This is the left back post of a folding bookshelf with three shelves. Heights are from the floor; "back" is from the post's front edge.

- Side frame, hinged at the front edge: 965 mm high, 18 mm thick, top rounded to R12. The post lines up with it.
- Hinge screws, 3.5 x 16 through a 1.2 mm leaf: inner face, 11.3 back, at 99, 123, 745 and 769.
- Shelf bushes, body 10 x 12: inner face, 11 back, at 158, 481 and 804. Their pins reach 13 mm into the post.
- Rear rails, 18 x 37: inner face, centred 30 back, at 278, 601 and 924. Each has an 8 mm dowel 10 above centre, 14 mm into the post, and a 5 x 60 countersunk screw 9 below, driven from outside under a plug with a 10 x 5 shank.
- Loads: 43 N a bush, 16 Nm a rail.
- Heated rooms; 20,000 a year.

The side frame fixes the height and the 18 mm thickness, so the design is mostly a matter of hole depths. The bush seats are 14 mm deep, which clears the 13 mm pins and leaves 4 mm of wood. The dowel holes are 15 mm deep and leave 3 mm. Neither shows outside.

From the outer face, a 10 mm counterbore 6 mm deep takes the plug. It leaves 12 mm of wood for the screw head to pull against, with a 5.5 mm clearance hole so that the thread bites only in the rail.

The rails reach 39 mm back, so a 40 mm wide post covers their ends. This puts the screws 10 mm from the back edge, which is close.

I use ash, which holds screws well: planed strip, sawn, routed from both faces, bored and painted. The bush seats are 9.8 mm, a press fit for the 10 mm bodies. Long edges are eased by 1.5 mm, and the top follows the neighbour's R12.

The model, in CadQuery:

```python
"""Left rear stile."""

import math

import cadquery as cq

HEIGHT = 965
DEPTH = 290
THICK = 18  # all timber
STILE_W = 40
EASE, CORNER_R, CROWN_R = 1.5, 3, 12
SEAM = 0.4  # between hinge stile and rear stile: room for paint and swelling
REAR_X = DEPTH - STILE_W
REAR_RAIL_X = 280
FIRST_TIER, TIER_PITCH = 158, 323
REAR_RAIL_RISE = 120
SHELF_Z = [FIRST_TIER + i * TIER_PITCH for i in range(3)]
REAR_RAIL_Z = [z + REAR_RAIL_RISE for z in SHELF_Z]
DOWEL_D = 8
REAR_DOWEL_UP, REAR_DOWEL_IN = 10, 14  # above the middle of a rear rail, and into the stile
STILE_DOWEL_DEPTH = REAR_DOWEL_IN + 1
RAIL_SCREW_UP = -9  # from the middle of a rear rail
REAR_DOWEL_Z = [z + REAR_DOWEL_UP for z in REAR_RAIL_Z]
RAIL_SCREW_Z = [z + RAIL_SCREW_UP for z in REAR_RAIL_Z]
RAIL_CLEAR_D = 5.5
RAIL_HEAD_D = 10
PLUG_D = 10
PLUG_DEPTH = 6
PIVOT_X = 261
BUSH_SEAT_D, BUSH_SEAT_DEPTH = 9.8, 14
PILOT_D, PILOT_DEPTH, PILOT_MOUTH_D = 2.5, 15.5, 5
HINGE_HOLE_X = 11.5
HINGE_HOLE_Z = (-12, 12)
HINGE_DROP = 47
HINGE_PILOT_X = HINGE_HOLE_X - SEAM / 2  # from the edges at the seam
HINGE_Z = [z - HINGE_DROP for z in SHELF_Z[::2]]
HINGE_SCREW_Z = [z + dz for z in HINGE_Z for dz in HINGE_HOLE_Z]


def crowned(height, length):
    """A strip standing on edge, with its top crowned."""
    shoulder = height - CROWN_R + math.sqrt(CROWN_R**2 - (THICK / 2) ** 2)
    return (
        cq.Workplane("YZ")
        .moveTo(-THICK / 2, 0)
        .lineTo(THICK / 2, 0)
        .lineTo(THICK / 2, shoulder)
        .threePointArc((0, height), (-THICK / 2, shoulder))
        .close()
        .extrude(length)
    )


def stile_blank():
    """A stile with a crowned top; origin at the front of the foot."""
    outline = (
        cq.Workplane("XY")
        .box(STILE_W, 2 * THICK, HEIGHT, centered=(False, True, False))
        .edges("|Y and >Z")
        .fillet(CORNER_R)
    )
    return (
        cq.Workplane("XY")
        .box(STILE_W, THICK, HEIGHT, centered=(False, True, False))
        .edges("|Z")
        .fillet(EASE)
        .intersect(outline)
        .intersect(crowned(HEIGHT, STILE_W))
    )


rail_x = REAR_RAIL_X - REAR_X

# Hinge pilots, bush seats and dowel holes, from the face at -y
stile = (
    stile_blank()
    .copyWorkplane(cq.Workplane("XZ", origin=(0, -THICK / 2, 0)))
    .pushPoints([(HINGE_PILOT_X, z) for z in HINGE_SCREW_Z])
    .cskHole(PILOT_D, PILOT_MOUTH_D, 90, PILOT_DEPTH)
    .pushPoints([(PIVOT_X - REAR_X, z) for z in SHELF_Z])
    .hole(BUSH_SEAT_D, BUSH_SEAT_DEPTH)
    .pushPoints([(rail_x, z) for z in REAR_DOWEL_Z])
    .hole(DOWEL_D, STILE_DOWEL_DEPTH)
)

# Plugged rail screws, from the face at +y; local x runs up the stile
screw_points = [(z, rail_x) for z in RAIL_SCREW_Z]
stile = (
    stile.copyWorkplane(cq.Workplane("ZX", origin=(0, THICK / 2, 0)))
    .pushPoints(screw_points)
    .hole(PLUG_D, PLUG_DEPTH)
    .copyWorkplane(cq.Workplane("ZX", origin=(0, THICK / 2 - PLUG_DEPTH, 0)))
    .pushPoints(screw_points)
    .cskHole(RAIL_CLEAR_D, RAIL_HEAD_D, 90, THICK)
)

result = stile
```
